A robot's side covers slide on along the slanted axis of the arm, and their screws point the same way. Small supports carry them from an upright sheet flange.

- The flange is 4 mm aluminium, and the support stands on its outer face.
- The cover's axis stands at 49.4° to the flange's normal.
- The cover bears on a flat square to that axis, 25 mm from the flange, measured along the support's centre line.
- One M4 × 12 screw comes in along the axis through 3 mm of cover.
- The boss on the cover is 13 mm in diameter.
- Load: a third of a light plastic cover, and a hand leaning on it.
- Hidden and dry.
- Six go into each robot, so 360 a year.

A slanted flat on an upright sheet could be a bent bracket, but a piece of round bar needs only two saw cuts. I take 12 mm bar in 6061-T6, which welds to the flange and stays just inside the cover's 13 mm boss.

One end is square and carries the cover. The other is mitred at 49.4° to lie flat on the sheet. The centre line is 25 mm long, so the short side measures 25 − 6 × tan 49.4° = 18 mm.

The M4 thread is 11 mm deep. The screw uses 9 mm of it, and the drilled hole ends 14 mm down, inside even the short side. Round the thread 4 mm of metal remains.

CAD program (FreeCAD, mm):

```python
"""Shell post. Square at z = 0, mitred to the tray's flange.

The tray is the sheet part whose flange carries the posts. J1 is the arm's first joint, with a ring-shaped cover round it; the side covers slide on along its axis.
"""

import math
import FreeCAD as App
import Part
from FreeCAD import Vector

RISE, SWEEP = 35.6, 36.8  # J1 points up and forward
SHELL_POST_D, SHELL_POST_L = 12, 25
PITCH = {2: 0.4, 2.5: 0.45, 3: 0.5, 4: 0.7, 5: 0.8, 6: 1, 8: 1.25, 10: 1.5}


def cos(degrees):
    return math.cos(math.radians(degrees))


def taps(spots, z, size, thread):
    """Tapped holes; a blind one is drilled three pitches deeper than its thread."""
    pitch = PITCH[size]
    core = round((size - pitch) * 20) / 20
    full = thread + 3 * pitch
    down = Vector(0, 0, -1)
    out = []
    for x, y in spots:
        mouth = Part.makeCylinder(size / 2, thread + 0.2, Vector(x, y, z + 0.2), down)
        drill = Part.makeCylinder(core / 2, full + 0.2, Vector(x, y, z + 0.2), down)
        point = Part.makeCone(core / 2, 0, 0.3 * core, Vector(x, y, z - full), down)
        out.append(mouth.multiFuse([drill, point]))
    return out


STUB_MITRE = math.degrees(math.acos(cos(RISE) * cos(SWEEP)))


def shell_post_holes():
    return taps([(0, 0)], 0, 4, 11)


post = Part.makeCylinder(SHELL_POST_D / 2, 2 * SHELL_POST_L, Vector(0, 0, -2 * SHELL_POST_L))
below = Part.makeBox(60, 60, 60, Vector(-30, -30, -60))
below.Placement = App.Placement(Vector(0, 0, -SHELL_POST_L), App.Rotation(Vector(0, 1, 0), STUB_MITRE))
post = post.cut(below)
post = post.cut(shell_post_holes()).removeSplitter()

result = post
Part.show(result)
```
